- Job: back half of the lower forearm shell of an upright robotic hand. It carries the rear of a servo bed.
- Datum: z up the wrist's roll axis from the elbow face, y toward the back of the hand.
- Skin (x; y): z −1, −30 to 56; −36 to 46. z 40, −38 to 64; −40 to 50. z 80, −43 to 67; −42 to 52. z 120, −39 to 62; −39 to 49.
- Elbow cap: seat at z 10; its spigot stands 3.2 mm inside the skin, 4 mm high, and is open toward the back for ribs, from 45° to 142° about x 12, y 5 (from +x toward +y).
- Upper shell: starts at z 114 with a socket 1.4 mm under the skin, 4.2 deep.
- Lid: meets at y 4, dipping to y −9 at z 72 between z 42 and 98. A 3 mm countersunk screw enters each side at z 72, y −2; the lid's bosses end 48.3 mm either side of x 12.
- Bed: underside at y 28.5, 62 wide about x 10; 3.5 mm screws at z 34 and 62.
- Cables pass under the bed at x −2 and 22.
- Load: 4 N sideways, 520 mm above the seat.
- 20 a year.

The push makes 4 × 0.52 = 2.1 N m at the seat, little for a shell this wide, so a 3 mm wall is enough. I print it in ABS, upright on the elbow end with a wide brim, and glue it to its neighbours.

Three ribs carry the bed at y 28.5. They run the full length, so they print as plain upright walls. The middle one is 9 mm thick to take the two bed screws; the outer two are 2.6 mm. The cables lie in the two lanes between them.

The inner part of the wall, 1.4 mm thick, goes on as a lip: 3 mm under the lid and 4 mm into the upper shell. It lines up the skins and hides the seams.

At each side the edge rises into an ear that overlaps the lid and takes its screw, with the head sunk just under the skin. Behind each ear a flat meets the lid's boss; its underside slopes at 45° to print without support.

CAD program (CadQuery, mm):

```python
"""Rear trough."""

import cadquery as cq

PUSH = 0.2  # pieces that are pushed together
LEAD = 0.4
FAR = 400  # beyond any piece
CLEAR_D = 3.3
SUNK_HEAD_D = 6
PILOT_DEPTH = 10
ARM_ROWS = ((-1, -30, 56, -36, 46), (40, -38, 64, -40, 50), (80, -43, 67, -42, 52), (120, -39, 62, -39, 49),
            (165, -35, 49, -33, 40), (212, -32, 37, -29, 33), (258, -33, 32, -29, 32), (303, -31, 29, -29, 30))
ARM_FULL = 2.25
WALL, LAP = 3, 4
CAP_Z = 10
SEAM_Z = 114
PARTING_Y = 4  # between lid and trough
EAR, EAR_Y, EAR_SCREW_Y, EAR_BOSS_X = (42, 72, 98), -9, -2, (42, 48.3)  # the trough's ears that hold the lid
ELBOW_AT = (12, 5)  # x is midway between the lid's two bosses
CASE_Z = (-27, 10)
BED_X = 10
TAB_Y = -2
BED_T = 3
FLOOR_Y = TAB_Y - CASE_Z[0] + 0.5
BED_SCREWS_Z, BED_RIBS = (34, 62), ((0, 9), (-24, 2.6), (24, 2.6))  # ribs: x, thickness
STAND_PILOT_D = 2.8


def oval(z, x0, x1, y0, y1, full):
    """Four quarter curves; full is 2 for an ellipse, and more toward a square."""
    handle, middle = (8 * 2 ** (-1 / full) - 4) / 3, cq.Vector((x0 + x1) / 2, (y0 + y1) / 2, z)
    across, deep = cq.Vector((x1 - x0) / 2, 0, 0), cq.Vector(0, (y1 - y0) / 2, 0)
    spokes = [across, deep, across * -1, deep * -1, across]
    return cq.Wire.assembleEdges([
        cq.Edge.makeBezier([middle + a, middle + a + b * handle, middle + b + a * handle, middle + b])
        for a, b in zip(spokes, spokes[1:])
    ])


def forearm(inset=0):
    """A smooth solid along z through rows of z, x0, x1, y0, y1."""
    rows = [oval(z, x0 + inset, x1 - inset, y0 + inset, y1 - inset, ARM_FULL) for z, x0, x1, y0, y1 in ARM_ROWS]
    return cq.Workplane(obj=cq.Solid.makeLoft(rows))


def trough_side(reach, z0, z1):
    """All that lies behind the parting, which rises into an ear on each side; reach moves it toward the lid."""
    line = [(PARTING_Y, z0), (PARTING_Y, EAR[0]), (EAR_Y, EAR[1]), (PARTING_Y, EAR[2]), (PARTING_Y, z1)]
    points = [*((y - reach, z) for y, z in line), (FAR, z1), (FAR, z0)]
    return cq.Workplane("YZ").polyline(points).close().extrude(FAR, both=True)


ribs = cq.Workplane("XY")
for x, t in BED_RIBS:
    ribs = ribs.union(
        cq.Workplane("XY")
        .box(t, FAR - FLOOR_Y - BED_T, SEAM_Z, centered=(True, False, False))
        .translate((BED_X + x, FLOOR_Y + BED_T, 0))
    )
for side in (-1, 1):  # a flat behind each ear
    flat = [(0, EAR[1] + 5), (0, EAR[1] - 5), (8, EAR[1] - 13), (8, EAR[1] + 5)]
    ribs = ribs.union(
        cq.Workplane("XZ", origin=(0, EAR_SCREW_Y + 5, 0))
        .polyline([(ELBOW_AT[0] + side * (EAR_BOSS_X[1] + 0.05 + x), z) for x, z in flat])
        .close()
        .extrude(9)
    )

# The inner half of the wall goes on as a lip, under the lid and by LAP into the next length.
lip = (
    forearm((WALL + PUSH) / 2)
    .intersect(trough_side(LAP - 1, CAP_Z, SEAM_Z + LAP))
    .cut(
        cq.Workplane("XY")
        .box(2 * FAR, FAR + PARTING_Y, FAR - SEAM_Z, centered=False)
        .translate((-FAR, -FAR, SEAM_Z))
    )
)
room = forearm(WALL).cut(ribs)
part = forearm().intersect(trough_side(0, CAP_Z, SEAM_Z)).union(lip).cut(room)

# bed screw pilots, with a lead-in at the mouth
part = (
    part.copyWorkplane(cq.Workplane("XZ", origin=(0, FLOOR_Y + BED_T, 0)))
    .pushPoints([(BED_X, z) for z in BED_SCREWS_Z])
    .cskHole(STAND_PILOT_D, STAND_PILOT_D + 2 * LEAD, 90, PILOT_DEPTH + 1)
)

# ear screws, countersunk just under the skin
chord = cq.Edge.makeLine(
    cq.Vector(-FAR, EAR_SCREW_Y, EAR[1]), cq.Vector(FAR, EAR_SCREW_Y, EAR[1])
).intersect(forearm().val())
skin = [v.X for v in chord.Vertices()]
for side, x in ((-1, min(skin)), (1, max(skin))):
    seat = cq.Workplane(cq.Plane((x - side * (LEAD - PUSH), EAR_SCREW_Y, EAR[1]), (0, 1, 0), (side, 0, 0)))
    part = (
        part.copyWorkplane(seat)
        .cskHole(CLEAR_D, SUNK_HEAD_D + 2 * PUSH, 90, PILOT_DEPTH + PUSH)
        .copyWorkplane(seat)
        .circle(SUNK_HEAD_D / 2 + PUSH)
        .cutBlind(SUNK_HEAD_D - PUSH)
    )

result = part
```
